- Couples a spiral mitre gear to the hollow input shaft of a robot's last reducer. z is measured along that shaft from the gears' apex.
- Gear: bore 22 H7, from z = 13.3 to its back at z = 32; M4 set screw in its boss at z = 27.5. It must stay put under reversing load.
- Reducer shaft: 25 mm outside, standing out of the reducer's face at z = 53 as far as z = 41, with a flat 0.5 mm deep.
- Through the middle: a cable sleeve 18 mm outside, turning at another speed. It must not touch.
- Room: 23 mm radius between the gear and the reducer.
- Duty: 1.2 N m peak, up to 4,570 rpm, in grease.
- 400 a year.

The sleeve and the gear bore leave little metal between them. With a 19 mm bore, 0.5 mm clear of the sleeve all round, the wall under the gear is only 1.5 mm.

The gear is pressed on a ground seat of 22.042 mm, so that it is at least 0.014 mm tight in any H7 bore. At the other extreme it is 0.048 mm tight. On a rigid gear that would be 210,000 x 0.048 / 22 = 460 MPa of hoop stress; with the gear's own give I estimate 360. Plain C45 would be near its yield, so the hub is 42CrMo4, quenched and tempered as bought. A flat sunk 0.3 mm takes the gear's set screw.

At the reducer end the hub widens to 34 mm. Its ground 25 mm bore slips 11 mm over the shaft, and the 4.5 mm wall has thread for two M4 set screws at 90°, one of them on the shaft's flat.

The model, in build123d:

```python
"""Gear hub."""

import math
from collections import namedtuple
from build123d import *

LEAD_IN = 0.5
PITCH = {3: 0.5, 4: 0.7, 5: 0.8, 6: 1, 8: 1.25, 10: 1, 12: 1.75}
J6_SEAT = 59
BEVEL_MODULE = 2
BEVEL_TEETH = 20
BEVEL_FACE = 8
BEVEL_BACK = 32
GEAR_BORE = 22
GEAR_SEAT_D = GEAR_BORE + 0.042
GEAR_SCREW_Z, GEAR_FLAT, GEAR_FLAT_W = 27.5, 0.3, 5  # a set screw in each gear's boss stands on a sunk flat of its seat
Reducer = namedtuple("Reducer", "name size ratio od flange out_d height pilot_d pilot shaft_d bore circle out_circle screw count web end_screw grams")
R17 = Reducer("17", 17, 50, 80, 14, 64, 25, 64, 6, 25, 19, 74, 54, 3, 8, 5, None, 850)
INPUT_STUB = 12


def corners(half_x, half_y, x=0, y=0):
    return [(x + a * half_x, y + b * half_y) for a, b in ((-1, -1), (1, -1), (1, 1), (-1, 1))]


def across(x, way=1, y=0, z=0):
    """A plane across x; looking to +x, its coordinates are y and z."""
    return Plane((x, y, z), x_dir=(0, 1, 0), z_dir=(way, 0, 0))


def polygon(*points):
    return Face(Wire.make_polygon(points))


def turned(plane, *profile):
    """A profile of (radius, height) points, revolved about the plane's normal."""
    return Solid.revolve(plane * (Plane.XZ * polygon(*profile)), 360, Axis(plane.origin, plane.z_dir))


def half_section(*profile):
    """A half section of (radius, height) points, ready to revolve about z."""
    return Plane.XZ * polygon(*profile)


Holes = namedtuple("Holes", "plane points d depth kind through", defaults=[False])
CENTRE = [(0, 0)]


def core_depth(holes):
    return holes.depth + 3 * PITCH[holes.d]


def drill(*patterns):
    """Cuts patterns of holes from the piece that is being built."""
    for h in patterns:
        r = h.d / 2
        mouth = [(r + LEAD_IN, 0), (r, -LEAD_IN)] if h.kind == "seat" else [(r, 0)]
        floor = [(0, -h.depth)]
        if h.kind == "tap" and not h.through:
            core = (h.d - PITCH[h.d]) / 2
            floor = [(core, -h.depth), (core, -core_depth(h)), (0, -core_depth(h) - core * math.tan(math.radians(20)))]
        cutter = turned(Plane.XY, (0, 0), *mouth, (r, -h.depth), *floor)
        add([h.plane.location * Pos(*p) * cutter for p in h.points], mode=Mode.SUBTRACT, clean=False)


def hub_face(reducer):
    return -reducer.pilot - 1


def lathe_section(outside, bore):
    return half_section(*outside, *(bore[::-1] or [(0, outside[-1][1]), (0, outside[0][1])]))


CONE = BEVEL_MODULE * BEVEL_TEETH / math.sqrt(2)
TOE = 1 - BEVEL_FACE / CONE


def on_cone(height, scale=1):
    """Radius and z of a point that stands so high over the pitch cone at the teeth's heel."""
    return scale * (CONE + height) / math.sqrt(2), scale * (CONE - height) / math.sqrt(2)


GEAR_SEAT = math.ceil(on_cone(BEVEL_MODULE, TOE)[1])
GEAR_END = J6_SEAT + hub_face(R17)
GEAR_HUB_R = 17
GEAR_HOLES = {a: Holes(Plane(Rot(0, 0, a) * across(GEAR_HUB_R, 1, 0, GEAR_END - 5).location), CENTRE, 4, 6, "tap", True) for a in (0, 90)}


def gear_hub_profile():
    r, seat, stop = R17.shaft_d / 2, GEAR_SEAT_D / 2, GEAR_END + 1 - INPUT_STUB
    return ([(seat - 0.3, GEAR_SEAT), (seat, GEAR_SEAT + 1), (seat, BEVEL_BACK), (r, BEVEL_BACK), (r, stop - 2), (GEAR_HUB_R, stop - 2), (GEAR_HUB_R, GEAR_END - 0.5), (GEAR_HUB_R - 0.5, GEAR_END)],
            [(R17.bore / 2, GEAR_SEAT), (R17.bore / 2, stop), (r, stop), (r, GEAR_END - 0.5), (r + 0.5, GEAR_END)])


def gear_flat(bore):
    return across(bore / 2 - GEAR_FLAT, 1, 0, GEAR_SCREW_Z)


def cut_gear_flat(bore):
    extrude(gear_flat(bore) * polygon(*corners(bore / 2, GEAR_FLAT_W / 2)), 1, mode=Mode.SUBTRACT)


with BuildPart() as p:
    revolve(lathe_section(*gear_hub_profile()), Axis.Z)
    cut_gear_flat(GEAR_BORE)
    drill(*GEAR_HOLES.values())

result = p.part
```
